Spray liquid has to pass from a drone's atomiser housing down to the foot below it, beside the motor's cup. This short line joins the two.

- Upper tail: points down, 8 mm long and 4.4 mm across at its shoulder, with a 4.7 mm barb 5 mm below the shoulder.
- Lower tail: points up on the same vertical line, 8 mm long and 4.2 to 4.4 mm across, with a 5.2 mm barb 5 mm above its shoulder.
- The shoulders are 42 mm apart.
- The motor's cup comes within 4.2 mm of the line's centre.
- 1.5 litres a minute at up to 0.6 bar; water-based pesticide mixes, and rinsing water.
- It must push on by hand and need no clamps.
- 16,000 a year.

A piece of extruded silicone tube, cut to 42 mm, does this without any tool of its own. It fills the space from shoulder to shoulder and covers both barbs, with 26 mm of free tube between the tails.

The 4 mm bore is smaller than both tails, so the tube grips them all along and stretches by 18% over the upper barb and 30% over the lower one. Silicone takes that by hand, and stays soft in the cold.

The wall is 1.5 mm. At 0.6 bar its hoop stress is only 0.06 x 2 / 1.5 = 0.08 MPa, so grip and handling decide the wall, not pressure. With 7 mm outside, 0.7 mm stays free to the motor's cup at the closest place.

Solvent-rich mixes can swell silicone. The tube is cheap and pulls off, so I treat it as a wearing part.

CAD program (build123d, mm):

```python
"""Feed tube."""

from build123d import *

UP = (0, 0, 1)
FEED_D = 7
FEED_BORE = 4
FEED_L = 42


def outline(corners, plane=Plane.XY, inset=0, holes=()):
    """A sketch through corners (x, y) or (x, y, radius), less round holes (x, y, d)."""
    points = [corner[:2] for corner in corners]
    clockwise = sum(p[0] * q[1] - q[0] * p[1] for p, q in zip(points, points[1:] + points[:1])) < 0
    with BuildSketch(plane) as sketch:
        with BuildLine():
            Polyline(points[::-1] if clockwise else points, close=True)
        make_face()
        for x, y, *radius in corners:
            if any(radius):
                fillet(sketch.vertices().sort_by_distance((x, y, 0))[0], radius[0])
        if inset:
            offset(amount=-inset, kind=Kind.INTERSECTION)
        for x, y, d in holes:
            with Locations((x, y)):
                Circle(d / 2, mode=Mode.SUBTRACT)
    return sketch.sketch


def turned(profile, at=(0, 0, 0), along=UP, mode=Mode.ADD):
    """Revolves a profile of (radius, height) corners."""
    base = Plane(origin=at, z_dir=along)
    return revolve(outline(profile, Plane(origin=at, x_dir=base.x_dir, z_dir=-base.y_dir)), Axis(at, along), mode=mode)


def ring(bore, outside, low, high, **where):
    turned([(bore / 2, low), (outside / 2, low), (outside / 2, high), (bore / 2, high)], **where)


with BuildPart() as tube:
    ring(FEED_BORE, FEED_D, -FEED_L, 0)

result = tube.part
```
